The hand of a 210 kg robot bends on a wrist body that stands inside it, and carries the tool's reducer. It hangs at the arm's far end, where each kilogram costs payload. Datum: wrist centre; x forward, y left, in mm.

- Bend reducer on the right: 234 flange seated at y −113, its 189.9 body reaching in to y −72; fifteen M8 on 212.
- Left: seal and bearing, 100 outside, y 82 to 102. This bearing sets the left end's centre.
- Tool reducer at x 150: 184 flange, 140 spigot 5 deep, twelve M8 on 166.
- Shaft cartridge at x 100, along y: 52 diameter, y 34 to 78, four M5 on 66. Its flange, up to 85 across, fills y 78 to 102.
- Gear cover at y 103: eight M6, two 6 dowels.
- Greased gear room inside: two mitre gears, 48 across, on axes that cross at x 100, y 0; the tool reducer's own gears, 111 across, reach back to x 130. M10 × 1 inlet and vent.
- Gauge holes for zeroing, 5 diameter and 6 deep: on top at x 0, y −95, and in the right face at x 136.
- The wrist body's nose swings 66 from the y axis; its neck has radius 47 at x −62 and 57 at x −120. Its flare, on the right, has radius 88 from y −66 to −54 and narrows to 44 at y −16. Bend ±125°.
- Load: 2,060 N, 1,360 N m about the wrist centre.
- Make 10,000 yearly.

Weight at the arm's end decides the material: A356 aluminium has well under half iron's density. The part is sand-cast between two cores and milled from three sides; one gauge hole is drilled from above.

It is a fork. A ring on the right takes the bend reducer, a cheek on the left takes the bearing, and a thick bridge in front joins them behind the tool reducer. The bridge is a wedge of about 46° each side of its middle, with a rounded edge 69 mm from the bend axis. That clears the nose by 3 mm, and the neck by about 4 at 125°.

Even with the full 1,360 N m at the tool reducer, each M8 there sees 4 × 1,360 / (12 × 0.166) = 2.7 kN. Aluminium threads need depth: 16 mm here and 20 at the bend reducer.

The reducer's body has 0.5 mm of play in its hole, so the left bearing can centre the housing before the screws are tightened. That bearing's seat is a sliding fit.

CAD program (build123d, mm):

```python
"""Tilt housing."""

import math
from collections import namedtuple
from functools import cache
from build123d import *

STOCK = 3  # on cast faces that are machined
DRAFT = 1.5
SLIP = 0.03  # the left bearing's outer ring in its seat
LEAD_IN = 0.8
EDGE_BREAK = 0.5  # round the machined faces that a hand meets
PITCH = {3: 0.5, 4: 0.7, 5: 0.8, 6: 1, 8: 1.25, 10: 1.5, 12: 1.75, 16: 2, 24: 3}
GREASE_PITCH = {10: 1, 12: 1.5, 22: 1.5}  # DIN 906 plugs and DIN 71412 nipples
DOWELS = {6: 16, 8: 16, 10: 24, 12: 32, 20: 70}  # ISO 8734, by diameter: length
GAUGE_PIN = 5
Reducer = namedtuple("Reducer", "name spigot flange body carrier bore case_screw case_circle case_angles out_screw out_circle out_angles module sun crank pins gears dowel dowel_angle")


def spaced(count, first=0.0):
    return [first + 360 * k / count for k in range(count)]


def grouped(middles, count, step):
    return [m + step * (k - (count - 1) / 2) for m in middles for k in range(count)]


BEND = Reducer("Bend", (180, -5), (234, 22), (190, 63), (164, 73), 36, 8, 212, spaced(15, 12), 10, 120, grouped(spaced(3, 60), 3, 16), 1.5, 21, 42, 40, (-16, -6), 8, 30)
TWIST = Reducer("Twist", (140, -5), (184, 16), (150, 42), (132, 48), 35, 8, 166, grouped([48, 132, 228, 312], 3, 14), 10, 102, spaced(6, 15), 1.5, 16, 28, 40, (-16, -7), 8, 45)
WRIST_MODULE = 2
BEND_FACE = -135
TWIST_FACE = 150
CARTRIDGE_Y, CARTRIDGE_D, LEFT_CHEEK = (34, 78, 102), 52, (80, 103)
TILT_SEAL_Y = 82
TRANSFER_TEETH = 25
TRANSFER_X = 2 * WRIST_MODULE * TRANSFER_TEETH
X, Y, Z = Vector(1, 0, 0), Vector(0, 1, 0), Vector(0, 0, 1)
ORIGIN = Location()
Bore = namedtuple("Bore", "name at d top floor rough fit", defaults=(0, False))
Holes = namedtuple("Holes", "at points d depth kind fine", defaults=("tapped", None))


def seat(at, out, across=None):
    """A place whose z axis points along out."""
    return Plane(at, x_dir=across or (Z if abs(out.X) > 0.9 else X), z_dir=out).location


def up(z):
    return Pos(0, 0, z)


def flipped(z=0.0):
    return Pos(0, 0, z) * Rot(180, 0, 0)


def polar(radius, angle):
    return radius * math.cos(math.radians(angle)), radius * math.sin(math.radians(angle))


def ring(circle, angles):
    return [polar(circle / 2, a) for a in angles]


def outline(points, plane=Plane.XY):
    """A sketch through points (a, b) or (a, b, corner radius)."""
    with BuildSketch(plane) as sketch:
        Polygon(*[p[:2] for p in points], align=None)
        for a, b, radius in (p for p in points if len(p) == 3):
            fillet(sketch.vertices().sort_by_distance((a, b, 0))[0], radius)
    return sketch.sketch


def spun(points, at=ORIGIN):
    """A body of revolution through points (r, z) about the z axis of at."""
    with BuildPart() as body:
        revolve(outline(points, Plane.XZ), Axis.Z)
    return at * body.part


def rod(d, z0, z1, at=ORIGIN):
    return at * Solid.make_cylinder(d / 2, abs(z1 - z0), Plane.XY.offset(min(z0, z1)))


def slab(axis, points, start, end, draft=0.0, edge=0.0, both=False):
    """An outline across the axis, drawn in the other two coordinates at start and extruded to end; its far edge, or both, rounded."""
    plane, way = {"X": (Plane.YZ.offset(start), X), "Y": (Plane.XZ.offset(-start), Y), "Z": (Plane.XY.offset(start), Z)}[axis]
    way = way * math.copysign(1, end - start)
    face = outline(points, plane).face()
    with BuildPart() as body:
        extrude(face if face.normal_at().dot(way) > 0 else -face, abs(end - start), dir=way)
        if draft:
            walls = [f for f in body.faces() if abs(f.normal_at().dot(way)) < 0.5]
            add(body.solid().draft(walls, Plane(plane.origin, z_dir=way), draft), mode=Mode.REPLACE)
        if edge:
            ends = body.faces().sort_by(Axis((0, 0, 0), way))
            fillet(ends[-1].edges() + (ends[0].edges() if both else []), edge)
    return body.part


def cut(*shapes):
    if shapes:
        add(list(shapes), mode=Mode.SUBTRACT)


def faced(name, at, d, inside=0, z=0.0):
    return Bore(name, at, d, z + STOCK + 1, z, inside)


def bore(bores):
    cut(*[rod(b.d, b.floor, b.top, b.at) for b in bores if not b.fit])
    cut(*[spun([(0, b.floor), (b.d / 2, b.floor), (b.d / 2, b.top - LEAD_IN), (b.d / 2 + LEAD_IN, b.top), (0, b.top)], b.at) for b in bores if b.fit])


def rim(piece, at):
    """The outline of the face that lies round the origin of at."""
    plane = Plane(at)
    level = [face.outer_wire() for face in piece.faces().filter_by(plane) if abs(plane.to_local_coords(face.center()).Z) < 0.01]
    return next(wire for wire in level if Face(wire).is_inside(plane.origin, 0.02))


def break_edges(part, *places):
    for at in places:
        edges = rim(part, at).edges()
        if len(edges) > 1:
            chamfer(edges, EDGE_BREAK)
        else:
            r = edges[0].radius
            cut(spun([(r - EDGE_BREAK - 0.2, 0.2), (r + 0.2, -EDGE_BREAK - 0.2), (r + 0.2, 0.2)], at))


def grease_ports(at, points, d, depth):
    return Holes(at, points, d, depth, fine=GREASE_PITCH[d])


def grease_way(port, d, depth):
    return Holes(port.at, port.points, d, depth, "plain")


def gauge_hole(at):
    return Holes(at, [(0, 0)], GAUGE_PIN, 6, "reamed")


def drilled(holes):
    """The drill's diameter and depth under a thread, a reamed seat or a plain hole."""
    if holes.kind == "tapped":
        pitch = holes.fine or PITCH[holes.d]
        return round(holes.d - pitch + 0.01, 1), holes.depth + 2 * pitch
    return (round(holes.d) - 0.2 if holes.d < 13 else holes.d - 0.5, holes.depth) if holes.kind == "reamed" else (holes.d, holes.depth)


def drill(*patterns):
    tools = []
    for holes in patterns:
        d, depth = drilled(holes)
        step = [(d / 2, -holes.depth), (d / 2, -depth)] if depth > holes.depth else [(d / 2, -depth)] * (d < holes.d)
        tool = spun([(0, 0.5), (holes.d / 2, 0.5), (holes.d / 2, -holes.depth), *step, (0, -depth - 0.3 * d)])
        tools += [holes.at * Pos(*p) * tool for p in holes.points]
    cut(*tools)


ALONG_X, ALONG_Y = seat((0, 0, 0), X), seat((0, 0, 0), Y)


def case_holes(at, reducer, depth):
    return Holes(at, ring(reducer.case_circle, reducer.case_angles), reducer.case_screw, depth)


TWIST_AT = ALONG_X * up(TWIST_FACE)
CARTRIDGE_SCREWS = ring(66, spaced(4, 45))
CROSS_AXES = [ALONG_Y, Pos(TRANSFER_X, 0, 0) * ALONG_Y]
RING_Y = (BEND_FACE + BEND.flange[1], -85)
COVER_AT = ALONG_Y * up(LEFT_CHEEK[1])
COVER_OUTLINE = [(-67, -70, 64), (TWIST_FACE - 1, -58, 12), (TWIST_FACE - 1, 58, 12), (-67, 70, 64)]
COVER_SCREWS = [*ring(117, (90, 150, 210, 270)), *[(x, s * y) for x, y in ((68, 52), (138, 47)) for s in (-1, 1)]]
COVER_DOWELS = [(-58.5, 0), (103, 51)]  # they place the gear cover, whose idler gear must mesh with a gear on either side
GEAR_COVER_T = 7
TWIST_PORTS = grease_ports(seat((TWIST_FACE - 14, RING_Y[0], 0), -Y), [(0, -26), (0, 26)], 10, 12)  # inlet and vent; the outlet is in the flange that the tool is bolted to
TILT_BORES = [
    faced("bend reducer face", ALONG_Y * flipped(RING_Y[0]), 340, 180),
    Bore("way for the bend reducer", ALONG_Y * flipped(RING_Y[0]), BEND.body[0] + 0.4, 0, -44, BEND.body[0] - 2 * STOCK, True),
    faced("cover face", COVER_AT * Pos(42, 0), 256),
    Bore("seat for seal and support bearing", COVER_AT, 100 + SLIP, 0, TILT_SEAL_Y - LEFT_CHEEK[1], 88, True),
    Bore("way for the cartridge", ALONG_Y, 94, TILT_SEAL_Y, LEFT_CHEEK[0] - 1, 88),
    Bore("cartridge recess", CROSS_AXES[1], 86.5, LEFT_CHEEK[1], CARTRIDGE_Y[1], CARTRIDGE_D - 2 * STOCK),
    Bore("cartridge seat", CROSS_AXES[1], CARTRIDGE_D, CARTRIDGE_Y[1], 28, CARTRIDGE_D - 2 * STOCK, True),
    faced("twist reducer face", TWIST_AT, 270, 112),
    Bore("twist reducer pilot", TWIST_AT, TWIST.spigot[0], 0, -6, 116, True),
]
TILT_RIMS = [ALONG_Y * flipped(RING_Y[0]), COVER_AT, TWIST_AT]
TILT_HOLES = {
    "bend": case_holes(ALONG_Y * flipped(RING_Y[0]), BEND, 20),
    "twist": case_holes(TWIST_AT, TWIST, 16),
    "cartridge": Holes(CROSS_AXES[1] * up(CARTRIDGE_Y[1]), CARTRIDGE_SCREWS, 5, 12),
    "cover": Holes(COVER_AT, COVER_SCREWS, 6, 12),
    "dowels": Holes(COVER_AT, COVER_DOWELS, 6, DOWELS[6] - GEAR_COVER_T + 1, "reamed"),
    "bend zero": gauge_hole(Pos(0, RING_Y[1] - 10, 117.3)),
    "twist zero": gauge_hole(seat((TWIST_FACE - 14, RING_Y[0], 0), -Y)),
    "grease": TWIST_PORTS,
    "grease ways": grease_way(TWIST_PORTS, 7, 66),
}


@cache
def tilt_casting():
    front = TWIST_FACE + STOCK
    with BuildPart() as housing:
        # The bridge is a wedge, which clears the neck at 125 degrees either way
        add(slab("X", [(-108, -58), (-52, -92, 60), (52, -92, 60), (96, -54), (96, 54), (52, 92, 60), (-52, 92, 60), (-108, 58)], 50, front))
        add(slab("Y", [(TRANSFER_X - 43, 0, 31), (front, -99), (front + 5, 0), (front, 99)], -120, 110), mode=Mode.INTERSECT)
        add(spun([(0, 44), (30, 44), (45, 58, 6), (45, 90), (0, 90)], CROSS_AXES[1]))
        add(spun([(0, RING_Y[0] - STOCK), (118, RING_Y[0] - STOCK), (117, RING_Y[1], 5), (0, RING_Y[1])], ALONG_Y))
        add(slab("Y", [(48, -106), (front, -60), (front, 60), (48, 106)], RING_Y[0] - STOCK, RING_Y[1] - 1))
        add(slab("Y", COVER_OUTLINE, LEFT_CHEEK[1] + STOCK, LEFT_CHEEK[0], DRAFT, 3))
        # Cored: room for the wrist body's flare, and for the gears
        cut(spun([(0, -130), (92, -130), (92, -51), (50, -14), (0, -14)], ALONG_Y), rod(88, 70, 110, ALONG_Y))
        cut(spun([(0, -10), (26.2, -10, 8), (26.2, 30), (23, 30), (23, 110), (0, 110)], CROSS_AXES[1]))
        cut(spun([(0, TRANSFER_X), (27, TRANSFER_X, 4), (30, 116), (59, 128, 3), (59, 160), (0, 160)], ALONG_X))
    return housing.part


with BuildPart() as housing:
    add(tilt_casting())
    bore(TILT_BORES)
    chamfer([edge for edge in rim(housing, TWIST_AT).edges() if edge.center().Y > sum(RING_Y) / 2], EDGE_BREAK)  # its edge on the bend reducer's face is broken with that face
    break_edges(housing, *TILT_RIMS[:2])
    drill(*TILT_HOLES.values())

result = housing.part
```
